- Job: keeps a drone's arm from folding down on the ground. A thumb opens it. Lift doesn't load it.
- Datum: the fork's front wall, x outward, z from the arm's axis, sizes in mm.
- Pivot: a fixed 4 dowel at x = 8, z = 22, between fork cheeks 38.2 apart.
- Arm: 34 wide, hinged at x = 10, z = -17. It offers a tooth whose outer face is at x = 20, upright up to z = 22.5, and whose top is at z = 24.
- Spring: 5 across, pushing up at x = -4.5, with its top at z = 33.
- Deck: its top is at z = 24, behind x = 0. Screw heads at x = -19 and -38 stand 2.2 above it.
- Load: 26 N m about the hinge in a hard landing, from the arm's weight and a battery tray that rests on it.
- Slack at the tooth: a few hundredths.
- Gloves, mud, spray.
- 1,600 a year.

The arm pushes the tooth outward with 26 / 0.039 = 667 N. The hook meets it level with the dowel, so this force can't turn the latch open.

The section is the same across the whole width, so I saw 37.5 mm slices from one extruded 6063-T6 profile; 1,600 slices use 60 m, plus the saw cuts. An extrusion isn't accurate enough for the hook, so its face is milled at x = 20.02, measured from the reamed dowel hole.

Over the tooth the neck is 3.9 mm thick. It bends by 667 x 4.2 = 2,800 N mm on 95 mm³, about 29 MPa.

The tail stops on the deck after 16°, when the hook's tip has risen to z = 24.8 and clears the tooth. The thumb pad reaches back to x = -26, high enough to pass over the screw heads when open. A 5.5 mm pocket under the tail keeps the spring in place.

The part in FreeCAD (millimetres):

```python
"""Latch."""

import math

import FreeCAD as App
import Part
from FreeCAD import Vector

PLATE_T, BODY_H = 2, 44
LATCH_PIN = (8, 22)
LATCH_PIN_D = 4
LATCH_W = 37.5
LATCH_HUB = 3.5
LATCH_OPEN = 16
LATCH_TAIL = -14
THUMB, THUMB_T = (-26, 40.5), 3  # the tail's corner stops on the deck; the thumb pad reaches on over the plate screws
LATCH_TOP = 35
TAIL_Z = round(LATCH_PIN[1] + (BODY_H / 2 + PLATE_T - LATCH_PIN[1] + (LATCH_PIN[0] - LATCH_TAIL) * math.sin(math.radians(LATCH_OPEN))) / math.cos(math.radians(LATCH_OPEN)), 2)
SPRING_X = -4.5
SPRING_L = 15
SPRING_SEAT = 5.5
SPRING_Z = 18
SOCKET_L = 20
SOCKET_H = 48
HOOK_X, HOOK_TIP, HOOK_ROOT = SOCKET_L + 0.02, 21.5, SOCKET_H / 2 + 0.3  # the hook's face is milled, measured from the reamed pin hole


def bore(d, depth, at):
    """A hole down from the given point."""
    return Part.makeCylinder(d / 2, depth, at, Vector(0, 0, -1))


def latch_profile(stock=0):
    """stock: what the extrusion leaves on the hook's face."""
    (x, z), hook = LATCH_PIN, HOOK_X - stock
    points = [(0, z - LATCH_HUB), (x + 1.5, z - LATCH_HUB), (x + LATCH_HUB, z - 1.5), (x + LATCH_HUB, HOOK_ROOT), (hook, HOOK_ROOT), (hook, HOOK_TIP), (21.2, HOOK_TIP), (27, 25.5), (27, 26.5), (24, 28), (12, 28.5),
              (0, LATCH_TOP), THUMB, (THUMB[0], THUMB[1] - THUMB_T), (LATCH_TAIL, TAIL_Z + THUMB_T), (LATCH_TAIL, TAIL_Z), (-1, TAIL_Z), (2, 27), (2, 23), (0, 20)]
    return Part.Face(Part.makePolygon([Vector(px, -LATCH_W / 2, pz) for px, pz in points + points[:1]]))


latch = latch_profile().extrude(Vector(0, LATCH_W, 0))
pin_hole = Part.makeCylinder(LATCH_PIN_D / 2 + 0.03, LATCH_W + 2, Vector(LATCH_PIN[0], -LATCH_W / 2 - 1, LATCH_PIN[1]), Vector(0, 1, 0))
latch = latch.cut(pin_hole)
latch = latch.cut(bore(SPRING_SEAT, SPRING_L / 2, Vector(SPRING_X, 0, SPRING_Z + SPRING_L)))

result = latch
Part.show(result)
```
